In a door closer, two nested closing springs push on a nut. A screw moves the nut to change the door's closing force.

What it meets, with z = 0 at the screw's collar:
- Left-hand M10 x 1.5 screw, threaded to z = 46 mm. The first 1.5 mm beside the collar has no full thread. The nut must travel 35 mm, starting against the collar.
- Cast room in the housing: 32.6 mm round, with two flats 30.6 mm apart. These sizes are at its narrow end, where a shoulder at z = 39 mm ends the nut's travel; from there the room widens toward the collar by 0.5° a side. It must stop the nut from turning and still let it slide.
- Outer spring: 30 mm outside, 19.8 mm inside. Inner spring: 19 mm outside, 12.8 mm inside. Both end on the same plane.
- Together they push with up to 2.4 kN.
- It runs in oil. Yearly need: 40,000.

A flat disc with a hub does all three jobs: it seats the springs, guides the inner one and carries the thread. That shape suits cold heading in C10C, with the flats trimmed and the thread tapped afterwards.

The disc is 32.3 mm across and 4 mm thick, with flats 30.35 mm apart. The play, 0.25 mm at the room's narrow end and about 0.9 mm at the other end of the travel, lets it slide on cast walls but turn only a few degrees. The hub is 12.5 mm in diameter, which centres the inner spring.

The total length is 11 mm: 46 mm of screw less 35 mm of travel. At the collar end an 11 mm counterbore, 2 mm deep, clears the incomplete thread so that the nut can seat. The remaining 9 mm of thread carries 2.4 kN at roughly 19 MPa in shear, so the soft steel needs no hardening.

The part in OpenSCAD (millimetres):

```openscad
// Adjusting nut.

$fn = 96;

room_flats = 30.6;
screw_d = 10;
nut_d = 32.3;
nut_t = 4;
nut_hub = 12.5;
nut_l = 11;
nut_relief = [11, 2];  // diameter, depth
nut_flats = room_flats - 0.25;

eps = 0.01;

module flange() {
    linear_extrude(nut_t)
        intersection() {
            circle(d = nut_d, $fn = 192);
            square([nut_flats, nut_d + 1], center = true);
        }
}

module hub() {
    cylinder(d = nut_hub, h = nut_l);
}

module bore() {
    translate([0, 0, -eps])
        cylinder(d = screw_d, h = nut_l + 2 * eps);
}

module relief() {
    translate([0, 0, -eps])
        cylinder(d = nut_relief[0], h = nut_relief[1] + eps);
}

difference() {
    union() {
        flange();
        hub();
    }
    bore();
    relief();
}
```
